We need the outer cover for the right hip drive of a lifting exoskeleton, 200 a year. Datum is the hip axis: x forward, y up, z outward, in mm.

It meets the inner cover at z 13 and is held on a plate, top face z 26.15, through 3.4 holes at (41.0, −17.4), (−47.0, 29.7) and (−9.9, 64.9). Round the plate's two tongues it must run into hollow frames: an oval 46 × 38 centred at (−58.5, 26.0), heading 156°, and one 37 × 28 at (−19.2, 84.9), heading 115°, both at z 23. A foam gasket goes in each joint.

Inside are a 93 board, notched 11 wide round the hole at (41.0, −17.4), hip stops under the plate that reach 49.3 from the axis, and a motor cap at z 39.4, with spokes at 37°, 157° and 277°. The cap carries a delicate 34 sensor board, whose parts reach z 42.3, its lamp 8.7 out at 157°. Rubber keys, 29 × 11 with a 1.2 lip, sit 42 out at 67° and 247°. A dark disc, 56 × 0.8, closes the face.

Expect splashes, knocks and stooping.

Two flaring stubs, framed key openings and inside bosses would need a mould with slides, which 200 a year won't pay for. I print it in PA12 powder with 2 mm walls.

The barrel is 104 mm across and 100 mm inside, to clear the hip stops by 0.7 mm all round, and blends into each stub with a 16 mm radius. Each stub ends in a sunk land where the gasket bears. Three 8 mm bosses stand on the plate and take heat-set inserts, so the screws come from the inner side and none shows.

Three 6 mm posts end 0.4 mm above the cap's spokes: a broad knock lands there, not on the sensor. A corner can strike the middle of the disc, between the posts, so the face stands 3 mm above the dome, at z 48. Level with the dome, it would have only 1.2 mm of skin under the disc, and 30 to 75 N would bend the two through the 0.7 mm to the sensor (hinged or clamped at the recess's edge, PA12 at 1700 MPa, acrylic disc at 3000 MPa). Raised, it has 3.2 mm of skin and 1.7 mm of room. That takes about 550 N with the edge hinged, which is nearly how the 2 mm skin round the thicker face holds it, though from about 350 N the skin starts to yield under a sharp corner (48 MPa). Only the face is raised, and it slopes down 4 mm short of the keys: a dome 3 mm higher would bury them. The disc lies flush in a recess, over a 5 mm window for the lamp. The keys are bonded from below, their lips under the skin. The dome falls away at their outer sides: by itself it would leave next to no wall at the front outer corner of the upper key's lip pocket, and only 0.6 mm at the lower key's. So a brow follows each pocket there and keeps at least 1 mm of wall. It stands out by about 1.8 mm at the upper key and 0.8 mm at the lower.

A rebate round the rim laps the inner cover. Two 3 mm drains, at 270° and 305°, lie lowest when the wearer stands and when he leans 35°.

CAD program (build123d, mm):

```python
"""Right outer cover."""

import functools
import math
from build123d import *

HIP_HEIGHT = 273.6  # places the drive on the wearer, and cancels out of this part
PELVIS_WIDTH = 390  # likewise
SHIELD_T = 2.6
SHIELD_GAP = 1.3
DRIVE_Y = PELVIS_WIDTH / 2 + SHIELD_T + SHIELD_GAP
DRIVE_D, DRIVE_T, STUB_BLEND = 104, 45, 16
COVER_WALL = 2
COVER_Z = 11
COVER_FLOOR = 12.6
COVER_SPLIT = 13
REBATE_H, REBATE_PLAY, WEEP_D, WEEP_Z, WEEP_ANGLES = 2, 0.2, 3, 17, (270, 305)  # the covers lap all round, and drain upright and stooped
MOUTH_LIP = 1.1
MOUTH_LAND = 4
MOUTH_T = 2
MOUTH_SINK = 1.4
DOME = [(29, DRIVE_T), (36, 44.4), (43, 42.6), (48, 39.4), (51, 34.5), (DRIVE_D / 2, 28)]  # radius, height
DISC_D, DISC_T = 56, 0.8
FACE_D, FACE_RISE, FACE_ROOM = 60, 3, 1  # the face stands so far above the dome; part of that is room over the sensor, the rest is skin
FACE_Z = DRIVE_T + FACE_RISE
SEAM = 0.3
KEY_L = 29
KEY_W = 11
KEY_R = 42
KEY_ANGLE = 67
KEY_TILTS = (12, 26)
KEY_H = 5.6
KEY_LIP = 1.2
KEY_LIP_T = 1
KEY_NUB = 1.5
KEY_NUB_Z = 0.2
KEY_GAP = 0.3
KEY_PLAY = 0.2
KEY_BROW = 1  # least wall round the pocket of a key's lip, where the dome falls away
LAMP_Y, LAMP_WINDOW = 8.7, 5  # a lamp shines through the smoked face disc
KNOCK_R, KNOCK_D, KNOCK_GAP = 23, 6, 0.4
COVER_SCREW_R = 44.5
COVER_SCREW_S = 55
COVER_SCREW_ASIDE = 8
COVER_BOSS = 9
FRAME_Z = 23
BRIDGE_ANGLE = 156
BRIDGE_SEAM = 64
BRIDGE_SECTIONS = [(0, 38, 46), (15, 40, 47), (30, 43, 47), (45, 44, 46), (58, 42, 43), (70, 37, 37), (81, 34, 34), (90, 33, 33)]  # degrees round the bend, thickness, height
BRIDGE_STUB = [(26, -33, 38, 13, 41, 2.2), (34, -31, 37, 12, 41.6, 2.2), (44, -26.5, 31, 8.5, 42, 2.1), (54, -23.8, 25.5, 5, 42, 2), (BRIDGE_SEAM - SEAM, -23, 23, 4, 42, 2)]
ARM_ANGLE = 115
ARM_SEAM = 85
ARM_OFFSET = 18.5
ARM_STUB = [(18, -2, 45, 12, 42, 3.4), (35, -2, 45.5, 11.6, 41.8, 3.4), (52, -1, 42.5, 10.4, 40.6, 3.1), (69, -0.4, 39.5, 9.5, 38.7, 2.8), (ARM_SEAM - SEAM, 0, 37, 9, 37, 2.6)]
ARM_SECTIONS = [(37, 28, 2.6), (38.5, 28, 2.6), (40, 28, 2.6), (42, 28, 2.6), (43, 28, 2.5), (43, 29, 2.4), (41, 30, 2.3), (38, 32, 2.1), (35, 33.5, 2), (34, 34, 2), (34, 34, 2)]  # width, thickness, fullness
CHASSIS_T = 6.35
CHASSIS_Z = 19.8
CHASSIS_TOP = CHASSIS_Z + CHASSIS_T
BRIDGE_TONGUE_W = 33
BRIDGE_TONGUE_L = 32
ARM_TONGUE_W = 25
ARM_TONGUE_L = 65
MOTOR_FLANGE_T = 4.5
MOTOR_TOP = 39.4
SPOKE_ANGLES = (90, 210, 330)
PAD_T = 0.5
DRIVER_T = 1.2
DRIVER_Z = CHASSIS_TOP + MOTOR_FLANGE_T + PAD_T
SWITCH_H = 4.3
UP = (Align.CENTER, Align.CENTER, Align.MIN)
DOWN = (Align.CENTER, Align.CENTER, Align.MAX)


def polar(radius, angle, z=0):
    return Vector(radius * math.cos(math.radians(angle)), radius * math.sin(math.radians(angle)), z)


def along(angle, distance, across=0, z=0):
    """A point on a frame that leaves the hip axis at that angle."""
    return polar(distance, angle, z) + polar(across, angle - 90)


def facing(origin, direction):
    return Location(Plane(origin, z_dir=direction))


def point(place, *xyz):
    return (place * Pos(*xyz)).position


def way(place, *xyz):
    return point(place, *xyz) - place.position


DRIVE = Location(Plane((0, -DRIVE_Y, HIP_HEIGHT), (1, 0, 0), (0, -1, 0)))
BRIDGE = DRIVE * Location(Plane(along(BRIDGE_ANGLE, BRIDGE_SEAM, 0, FRAME_Z), polar(1, BRIDGE_ANGLE), (0, 0, -1)))
ARM = DRIVE * Location(Plane(along(ARM_ANGLE, ARM_SEAM, ARM_OFFSET, FRAME_Z), polar(1, ARM_ANGLE), (0, 0, -1)))
MOUTH = Plane.YZ.location  # across a frame at its seam, Z away from the drive
BRIDGE_MOUTH, ARM_MOUTH = (*BRIDGE_SECTIONS[0][:0:-1], 2), ARM_SECTIONS[0]  # width, thickness, fullness
STUB_ENDS = [(DRIVE.inverse() * frame * Pos(-SEAM, 0, 0) * MOUTH, mouth) for frame, mouth in ((BRIDGE, BRIDGE_MOUTH), (ARM, ARM_MOUTH))]
COVER_SCREWS = [polar(COVER_SCREW_R, KEY_ANGLE - 90), along(BRIDGE_ANGLE, COVER_SCREW_S, COVER_SCREW_ASIDE), along(ARM_ANGLE, COVER_SCREW_S + 8, ARM_OFFSET)]
KEY_Z = DRIVER_Z + DRIVER_T + SWITCH_H + KEY_GAP + KEY_NUB - KEY_NUB_Z
KEYS = [Rot(0, 0, KEY_ANGLE + turn - 90) * Pos(0, KEY_R, KEY_Z) * Rot(-tilt, 0, 0) for turn, tilt in zip((0, 180), KEY_TILTS)]


def section(plane, width, height, fullness=2):
    """An oval outline: 2 is an ellipse, 3 is fuller."""
    swell = lambda v: math.copysign(abs(v) ** (2 / fullness), v)
    turns = [math.atan2(math.copysign(abs(math.sin(t)) ** (fullness / 2), math.sin(t)), math.copysign(abs(math.cos(t)) ** (fullness / 2), math.cos(t))) for t in (math.radians(18 * k - 90) for k in range(20))]
    points = [plane.from_local_coords((width / 2 * swell(math.cos(t)), height / 2 * swell(math.sin(t)))) for t in turns]
    return Face(Wire([Edge.make_spline(points, periodic=True, parameters=list(range(21)))]))


def stub(angle, rows, wall):
    """The flare from the drive into a frame; with a wall, the room in it."""
    faces = []
    for k, (s, n0, n1, z0, z1, fullness) in enumerate(rows):
        past = 1 if wall and k == len(rows) - 1 else 0
        plane = Plane(along(angle, s + past, (n0 + n1) / 2, (z0 + z1) / 2), polar(1, angle + 90), polar(1, angle))
        faces.append(section(plane, n1 - n0 - 2 * wall, z1 - z0 - 2 * wall, fullness))
    return Solid.make_loft([face.outer_wire() for face in faces])


def puck(wall):
    """The domed barrel of the drive; with a wall, the room in it."""
    crown = Edge.make_spline([Vector(r, z) for r, z in DOME], tangents=[(1, 0), (0, -1)])
    points = [crown @ (k / 6) + (crown % (k / 6)).rotate(Axis.Z, -90) * wall for k in range(7)]
    rim, floor = DRIVE_D / 2 - wall, COVER_Z + (COVER_FLOOR - COVER_Z) * wall / COVER_WALL
    with BuildPart() as barrel:
        with BuildSketch(Plane.XZ.rotated((0, 0, 270))):
            with BuildLine():
                Spline(points, tangents=[(1, 0), (0, -1)])
                Polyline(points[-1], (rim, floor + (0 if wall else 1)), *([] if wall else [(rim - 1, floor)]), (0, floor), (0, DRIVE_T - wall), points[0])
            make_face()
        revolve(axis=Axis.Z)
    return barrel.part


@functools.cache
def drive_body(wall=0):
    parts = puck(wall), stub(ARM_ANGLE, ARM_STUB, wall), stub(BRIDGE_ANGLE, BRIDGE_STUB, wall)
    with BuildPart() as body:
        for part in parts:
            add(part)
        if not wall:
            fillet([edge for edge in new_edges(*parts, combined=body.part) if (edge @ 0.5).Z > DOME[-1][1] + 2], STUB_BLEND)
    return body.part


def tongues(play=0):
    """The two tongues of the plate, which are the cores of the frames."""
    with BuildSketch() as outline:
        for angle, across, length, width in ((BRIDGE_ANGLE, 0, BRIDGE_SEAM + BRIDGE_TONGUE_L, BRIDGE_TONGUE_W), (ARM_ANGLE, ARM_OFFSET, ARM_SEAM + ARM_TONGUE_L, ARM_TONGUE_W)):
            with Locations(along(angle, length / 2, across)):
                RectangleRounded(length + play, width + play, 4, rotation=angle)
    return outline.sketch


def mouth_outline(mouth, inside):
    """A frame's oval at its seam, so far inside its skin, as twelve arcs."""
    width, thickness, fullness = mouth
    edge = section(Plane.XY, width - 2 * inside, thickness - 2 * inside, fullness).edge()
    with BuildSketch() as outline:
        with BuildLine():
            for k in range(12):
                ThreePointArc(*(edge @ ((k + share) / 12) for share in (0, 0.5, 1)))
        make_face()
    return outline.sketch


def mouth_ring(mouth):
    """The land on which a gasket bears."""
    with BuildSketch() as ring:
        add(mouth_outline(mouth, 0.7))
        add(mouth_outline(mouth, MOUTH_LAND), mode=Mode.SUBTRACT)
    return ring.sketch


def stub_lands():
    with BuildPart() as lands:
        for end, mouth in STUB_ENDS:
            extrude(end * Pos(0, 0, -MOUTH_SINK) * mouth_ring(mouth), MOUTH_T, dir=way(end, 0, 0, -1))
    return lands.part


@functools.cache
def cover_shell():
    """Both covers as one, with the seat of a gasket in each stub."""
    with BuildPart() as shell:
        add(drive_body())
        add(drive_body(COVER_WALL), mode=Mode.SUBTRACT)
        add(stub_lands())
        for end, mouth in STUB_ENDS:
            extrude(end * Pos(0, 0, -MOUTH_SINK) * mouth_outline(mouth, MOUTH_LIP), 2 * MOUTH_SINK, dir=way(end, 0, 0, 1), mode=Mode.SUBTRACT)
    return shell.part


def lap(wall, height, short):
    """What lies so far inside the skin where the covers meet, raised by height."""
    level = drive_body(wall).split(Plane.XY.offset(COVER_SPLIT), Keep.BOTTOM).faces().filter_by(Plane.XY).group_by(Axis.Z)[-1]
    with BuildPart() as prism:
        for face in level:
            extrude(face, height, dir=(0, 0, 1))
        with Locations([end * Pos(0, 0, -MOUTH_SINK - MOUTH_T - short) for end, _ in STUB_ENDS]):
            Box(DRIVE_D / 2, DRIVE_T, 10, align=UP, mode=Mode.SUBTRACT)
    return prism.part


@functools.cache
def make_outer_cover():
    with BuildPart() as cover:
        add(cover_shell())
        split(bisect_by=Plane.XY.offset(COVER_SPLIT))
        extrude(Plane.XY.offset(COVER_SPLIT) * tongues(1), CHASSIS_TOP - COVER_SPLIT, mode=Mode.SUBTRACT)
        add(lap(COVER_WALL / 2, REBATE_H + REBATE_PLAY, REBATE_PLAY), mode=Mode.SUBTRACT)
        with Locations([facing(polar(DRIVE_D / 2, angle, WEEP_Z), polar(1, angle)) for angle in WEEP_ANGLES]):  # drains
            Cylinder(WEEP_D / 2, 3 * COVER_WALL, mode=Mode.SUBTRACT)
        with Locations([spot + Vector(0, 0, CHASSIS_TOP) for spot in COVER_SCREWS]):  # bosses with heat-set inserts
            bosses = Cylinder(COVER_BOSS / 2 - 0.5, DRIVE_T, align=UP, mode=Mode.PRIVATE)
        add(bosses & drive_body(COVER_WALL / 2))
        with Locations([spot + Vector(0, 0, CHASSIS_TOP) for spot in COVER_SCREWS]):
            Cylinder(2, 6, align=UP, mode=Mode.SUBTRACT)
        with Locations((0, 0, DRIVE_T - COVER_WALL / 2)):  # the raised face keeps a corner off the sensor
            Cone(FACE_D / 2 + FACE_RISE + COVER_WALL / 2, FACE_D / 2, FACE_RISE + COVER_WALL / 2, align=UP)
        with Locations((0, 0, DRIVE_T - COVER_WALL + FACE_ROOM)):  # room over the sensor
            Cylinder(DISC_D / 2, 2 * FACE_ROOM, align=DOWN, mode=Mode.SUBTRACT)
        with Locations([polar(KNOCK_R, KEY_ANGLE + angle, MOTOR_TOP + KNOCK_GAP) for angle in SPOKE_ANGLES]):  # a broad knock lands on the motor's cap, not on the sensor
            Cylinder(KNOCK_D / 2, DRIVE_T - COVER_WALL / 2 + FACE_ROOM - MOTOR_TOP - KNOCK_GAP, align=UP)
        with Locations((0, 0, FACE_Z)):
            Cylinder(DISC_D / 2 + 0.2, DISC_T, align=DOWN, mode=Mode.SUBTRACT)
        with BuildSketch(Plane.XY.offset(FACE_Z)):  # window of the lamp
            with Locations(polar(LAMP_Y, KEY_ANGLE + 90)):
                Circle(LAMP_WINDOW / 2)
        extrude(amount=-FACE_RISE - COVER_WALL - 1, mode=Mode.SUBTRACT)
        for key in KEYS:
            seat = Plane(key * Pos(0, 0, KEY_LIP_T))
            with BuildSketch(seat.offset(KEY_BROW - KEY_H)):  # the brow comes out of the skin only where the dome runs low
                SlotOverall(KEY_L + 2 * (KEY_LIP + KEY_BROW) + 0.4, KEY_W + 2 * (KEY_LIP + KEY_BROW) + 0.4)
            brow = extrude(amount=KEY_H, mode=Mode.PRIVATE)
            add(brow - drive_body(COVER_WALL / 2))
            with BuildSketch(seat):
                SlotOverall(KEY_L + 2 * KEY_LIP, KEY_W + 2 * KEY_LIP)
            frame = extrude(amount=KEY_H, mode=Mode.PRIVATE)
            add(frame & drive_body(COVER_WALL / 2))
            with BuildSketch(seat):
                SlotOverall(KEY_L + 2 * KEY_PLAY, KEY_W + 2 * KEY_PLAY)
            extrude(amount=2 * KEY_H, mode=Mode.SUBTRACT)
            with BuildSketch(seat):
                SlotOverall(KEY_L + 2 * KEY_LIP + 0.4, KEY_W + 2 * KEY_LIP + 0.4)
            extrude(amount=-KEY_LIP_T - 0.5, mode=Mode.SUBTRACT)
    return cover.part


result = make_outer_cover()
```
